We need an insulating cover for the two battery pins on a drone's power board. They carry up to 110 A at 18.5 V and have no fuse before them, so a dropped screw or a loose strand must not bridge them. Make 300 a year.

Datum is the midpoint between the pins, on the board's top face, with y toward the board's end. The pins stand at x ±5.45 and rise 1.4 mm above the board, each in a round solder land 9.5 mm across. The board is 1.6 mm thick and 30 mm wide here, and ends at y 16.5. It has two 2.5 mm holes at (±9, 11) and an M3 standoff under a hole at (0, 12). Above the board 10 mm are free. The cover must come off for repair.

Two separate pockets are safer than one common hood, because nothing loose under the cap can then reach from one pin to the other. Each pocket is 10 mm across, 0.25 mm clear of the solder land all round, and 3 mm deep, so 1.6 mm of air stays above the pin. With the pins 10.9 mm apart, the wall between the pockets comes out at 0.9 mm. The roof is 1.6 mm.

The block measures 26 x 15 x 4.6 mm. A 2 mm thick ear runs back from it to y 16, just short of the board's end, and one M3 screw through it holds the cap on the standoff. One screw alone would let the cap turn, so two 2.2 mm pegs drop into the board's holes. They are as long as the board is thick and do not stand out below.

PA12 insulates, and powder printing makes pockets and pegs in one piece.

The part in CadQuery (millimetres):

```python
"""Terminal cap. Shuts each of the battery's unfused pins in a pocket of its own. Two pegs locate it, and a screw through its ear holds it; z = 0 lies on the board, and the midpoint between the pins is at y = 78"""

import cadquery as cq

CLEAR_M3 = 3.4
PLAY = 0.3                       # between a printed or moulded face and what it must clear
WALL = 1.6                       # printed covers
XT90 = (20.8, 10.4, 11, 4.5, 10.9, 2)
SOCKET_Y = 78                    # y of both battery pins
BOARD = 1.6
POWER_TONGUE = (30, 94.5)
SOCKET_HOLES = [(-15, 51), (15, 51), (0, SOCKET_Y + 12)]
SOCKET_LAND, TERMINAL_CAP, TERMINAL_EAR = 9.5, (26, 15, 4.6), 2  # a battery pin's solder land; the cap over both, and its ear's thickness
TERMINAL_PEGS, PEG_HOLE = [(s * 9, SOCKET_Y + 11) for s in (-1, 1)], 2.5


def poles(kind):
    """From minus, at -x, to plus."""
    *_, pitch, count = kind
    return [((k - (count - 1) / 2) * pitch, 0) for k in range(count)]


(width, length, height), screw = TERMINAL_CAP, SOCKET_HOLES[-1]
front = SOCKET_Y - length / 2

ear = (
    cq.Workplane("XY", origin=(0, front, 0))
    .box(width, POWER_TONGUE[1] - 0.5 - front, TERMINAL_EAR, centered=(True, False, False))
    .edges("|Z").fillet(3)
)
cover = (
    cq.Workplane("XY", origin=(0, front, 0))
    .box(width, length, height, centered=(True, False, False))
    .edges("|Z").fillet(3)
    .faces(">Z").edges().chamfer(0.8)
)
pegs = cq.Workplane("XY").pushPoints(TERMINAL_PEGS).circle((PEG_HOLE - PLAY) / 2).extrude(-BOARD)
pockets = (
    cq.Workplane("XY", origin=(0, SOCKET_Y, 0))
    .pushPoints(poles(XT90))
    .circle((SOCKET_LAND + 0.5) / 2)
    .extrude(height - WALL)
)
screw_hole = cq.Workplane("XY").pushPoints([screw]).circle(CLEAR_M3 / 2).extrude(TERMINAL_EAR)

cap = (
    ear.union(cover)
    .union(pegs)
    .faces("<Z").edges().chamfer(0.4)
    .cut(pockets)
    .cut(screw_hole)
)

result = cap
```
